An air fitting with a round 20 mm body lies in a cradle on a vibrating board. This part goes over it and holds it down.

Heights are from the board: pipe axis 18 mm, top of the cradle 17.5 mm, with the cradle, printed in PETG, 35 mm across. Two M3 × 30 cap screws, heads 5.5 mm across, stand 13.5 mm to each side of the axis. They go in with thread lock, through your part and the cradle into a board 5 mm thick, and should use most of that thread without coming out below. Tightening them must load the pipe, not the cradle. There are 16 mm of bare pipe along the axis. The pipe may reach 68 °C. Needed: six a year.

The screws pull down on two ears while the pipe pushes up in the middle, so the part works as a small bent beam. I make it of aluminium 6061-T6. The outline is wire-cut from 10 mm plate, and the two screw holes are drilled 3.4 mm.

The arch is 3 mm thick over a seat of 10 mm radius. The ears start at 18.5 mm, which leaves 1 mm above the cradle, so the screws' force goes into the pipe.

Screw length fixes the top of the ears at 25.5 mm: 30 − 25.5 puts 4.5 mm of thread into the 5 mm board. That makes the ears 7 mm thick. At this height the arch is 10.6 mm from the axis and the screw head begins at 10.75 mm, so file off any burr there.

A width of 10 mm fits the bare pipe with 3 mm to spare on each side. PETG softens near 80 °C, only 12 °C above the hottest pipe. Under the steady pull of the screws it already creeps at 68 °C, so the saddle would lose its grip and the fitting could shake loose. That is why I chose aluminium, which has no creep to speak of at this heat. Polycarbonate would stand the heat, but wet thread lock can crack it under load. The PETG cradle bears the same force and heat, so I ask its designer to make it of aluminium too, wire-cut from the same 10 mm plate to its present shape. As long as the cradle is PETG, the grip can still fade and the fitting shake loose.

The part in build123d (millimetres):

```python
"""Pipe saddle, wire-cut from 10 mm aluminium plate. The cradle's upper half, which two screws draw down on the pipe."""

from build123d import *

M3_CLEAR = 3.2
PORT_H = 18  # the pipe's axis above the board
CLIP_SEAT, CLIP_WALL, CLIP_W, CLIP_L, CLIP_SCREW = 20, 3, 10, 35, 13.5
CLIP_GAP, CLIP_TOP = 1, 25.5  # the screws draw the saddle across the gap, onto the pipe
SUB = Mode.SUBTRACT

with BuildPart() as part:
    with BuildSketch(Plane.YZ):
        with Locations((0, PORT_H)):
            Circle(CLIP_SEAT / 2 + CLIP_WALL)
            Rectangle(CLIP_L, CLIP_TOP - PORT_H, align=(Align.CENTER, Align.MIN))
            Circle(CLIP_SEAT / 2, mode=SUB)
        Rectangle(CLIP_L, PORT_H + CLIP_GAP / 2, align=(Align.CENTER, Align.MIN), mode=SUB)
    extrude(amount=CLIP_W / 2, both=True)
    with GridLocations(0, 2 * CLIP_SCREW, 1, 2):
        Hole(M3_CLEAR / 2 + 0.1)

result = part.part
```
